Background: the thrust bearings of a drive screw are preloaded by a nut on the screw's end. If it creeps, the axis loses its repeatability.

- Thread on the screw: M12 × 1.
- It presses on a ring 17 mm across with a 12 mm bore.
- Between that ring and the next shoulder on the screw, where a belt pulley is clamped, there are 7.5 mm. The nut must not reach the shoulder.
- Four screws in counterbores 7.5 mm wide, on a 36 mm circle round the screw, must stay reachable.
- They hold a fixed plate with a 24 mm hole round that ring, its face level with the ring's end. The turning nut must not rub on it.
- Thrust of 340 N reverses at every stroke, on top of the preload.
- It must be turned with a spanner from the end, hold its setting, and come off again without harm to the screw's thread.
- 500 a year.

The nut has to press squarely, so its thread and bearing face are turned in one chucking, from free-cutting steel.

It is 7 mm long, which leaves 0.5 mm before the pulley's shoulder. The outside is 22 mm, 1 mm inside the plate's hole all round, and well inside the counterbores, whose edges start 14.25 mm from the axis. Four flats, 19 mm across, take up the outer 3.5 mm, so a thin spanner fits from the end and the seat side stays a full ring.

To hold the setting, a radial M3 hole takes a set screw that pushes a soft pad onto the thread. The pad keeps the steel screw off the thread, so the nut still comes off. The wall is 5 mm thick there, enough for a 3 mm screw and a 2 mm pad. The hole lies between two flats, where that full thickness remains.

The model, in build123d:

```python
"""Locknut."""

from build123d import *

MOUTH = 0.3                         # chamfer at a ring's edges, unless another is given
LEAD_IN = 0.5                       # chamfer at bores and spigots
FIXED_BEARING = (12, 28, 8)         # 7001: bore, outside, width
LOCKNUT_D = 22
LOCKNUT_AF = 19
LOCKNUT_L = 7
LOCKNUT_FLATS = 3.5
PX = (1, 0, 0)
PY = (0, 1, 0)


def facing(normal, *points):
    """A place at each point, its Z along the normal."""
    return [Plane(p, x_dir=PY if normal[0] else PX, z_dir=normal).location for p in points]


def outline(points):
    """A face through corners (x, y) or (x, y, radius)."""
    with BuildSketch() as sketch:
        with BuildLine():
            Polyline(*[p[:2] for p in points], close=True)
        make_face()
        for x, y, radius in (p for p in points if len(p) > 2):
            fillet(sketch.vertices().sort_by_distance((x, y, 0))[0], radius)
    return sketch.sketch


def turned(points, axis=Axis.Z):
    """A solid of revolution through corners (radius, place along the axis)."""
    with BuildPart() as part:
        with BuildSketch(Plane.XZ if axis == Axis.Z else Plane.YX):
            add(outline(points))
        revolve(axis=axis)
    return part.part


def cut(tool, normal, *points):
    with Locations(*facing(normal, *points)):
        add(tool, mode=Mode.SUBTRACT)


def plain(d, depth):
    return Solid.make_cylinder(d / 2, depth, Plane.XY.offset(-depth))


def ring(inside, outside, length, c=MOUTH):
    i, o = inside / 2, outside / 2
    return turned([(i + c, 0), (o - c, 0), (o, c), (o, length - c), (o - c, length), (i + c, length), (i, length - c), (i, c)])


with BuildPart() as nut:
    add(ring(FIXED_BEARING[0], LOCKNUT_D, LOCKNUT_L, LEAD_IN))
    with BuildSketch(Plane.XY.offset(LOCKNUT_L)):
        Circle(LOCKNUT_D)
        Rectangle(LOCKNUT_AF, LOCKNUT_AF, rotation=45, mode=Mode.SUBTRACT)
    extrude(amount=-LOCKNUT_FLATS, mode=Mode.SUBTRACT)
    cut(plain(3, LOCKNUT_D / 2), PY, (0, LOCKNUT_D / 2, LOCKNUT_L / 2))

result = nut.part
```
